Design the fixed lower half of a telescopic post that holds up a patient lift's handrail. Its foot pivots on a 10 mm pin, which is your datum. The pin lies across a fork 42 mm wide inside, with a washer of at least 3 mm on each side of the post, and the fork's floor is 24 mm below the pin.

The telescope's rod stands vertically, 86 mm behind the pin. It sits in a round steel plug that is welded into your top end, 225 mm above the pin, and reaches 52 mm down inside. Two M6 set screws enter from the side, 12 and 34 mm below your top.

The handrail presses with 1.6 kN toward the foot pin, along a line from a point 802 mm above it and 93 mm in front. Two per lift.

The force line runs in front of the pin while the rod stands behind it, so this post is bent as well as pressed. At its top the offset is about 111 mm, which makes 178 N m. A 35 x 3 tube in S355 has 2.2 cm³ and sees 80 MPa. It also leaves 3.5 mm a side for washers in the fork.

One bend of about 30° brings the tube from the foot to the vertical, with its corner 148 mm above the pin. At a bend radius of 80 mm, 55 mm of straight tube remains at the top, just enough for the 52 mm plug.

The set screws have 6.6 mm clearance holes in the tube's side, where this bending causes almost no stress. Below the pin the tube runs on for only 13 mm, so its corners swing within 22 mm and clear the fork's floor. The 10.2 mm pin hole is drilled after bending, in a jig.

The part in CadQuery (millimetres):

```python
"""Lower post. The origin lies on the floor, 147 below the foot pin and 278 behind it; z is up and forward is -y."""

import math
import cadquery as cq

CLEAR = {2: 2.2, 3: 3.4, 4: 4.5, 5: 5.5, 6: 6.6, 8: 9, 10: 11}

PIN_HOLE = 10.2
LEG_H = 50
LEG_Z = 94
LEG_TOP = LEG_Z + LEG_H / 2
RAIL_D, RAIL_WALL, BEND_R = 35, 3, 80
RAIL_BORE = RAIL_D - 2 * RAIL_WALL
CLEVIS_PIN = 28
CLEVIS_Y = -278
POST_FOOT = cq.Vector(0, CLEVIS_Y, LEG_TOP + CLEVIS_PIN)
POST_Y = -192
POST_TAIL = 13
LOWER_KNEE_Z = 295
LOWER_TOP_Z = 372
POST_SET_SCREWS = (12, 34)  # below the lower tube's top

knee = cq.Vector(0, POST_Y, LOWER_KNEE_Z)
slope = (knee - POST_FOOT).normalized()
tail = POST_FOOT - slope * POST_TAIL

# The bend starts and ends this far from the knee
setback = BEND_R * math.tan(math.atan2(slope.y, slope.z) / 2)
bend_start = knee - slope * setback

path = (
    cq.Workplane("YZ")
    .moveTo(tail.y, tail.z)
    .lineTo(bend_start.y, bend_start.z)
    .tangentArcPoint((POST_Y, LOWER_KNEE_Z + setback), relative=False)
    .lineTo(POST_Y, LOWER_TOP_Z)
)

tube = (
    cq.Workplane(cq.Plane(origin=tail, xDir=(1, 0, 0), normal=slope))
    .circle(RAIL_D / 2)
    .circle(RAIL_BORE / 2)
    .sweep(path)
)

side = cq.Workplane("YZ", origin=(-RAIL_D / 2, 0, 0))
pin_hole = side.center(POST_FOOT.y, POST_FOOT.z).circle(PIN_HOLE / 2).extrude(RAIL_D)
screw_holes = (
    side.pushPoints([(POST_Y, LOWER_TOP_Z - z) for z in POST_SET_SCREWS])
    .circle(CLEAR[6] / 2)
    .extrude(5)
)

result = tube.cut(pin_hole).cut(screw_holes)
```
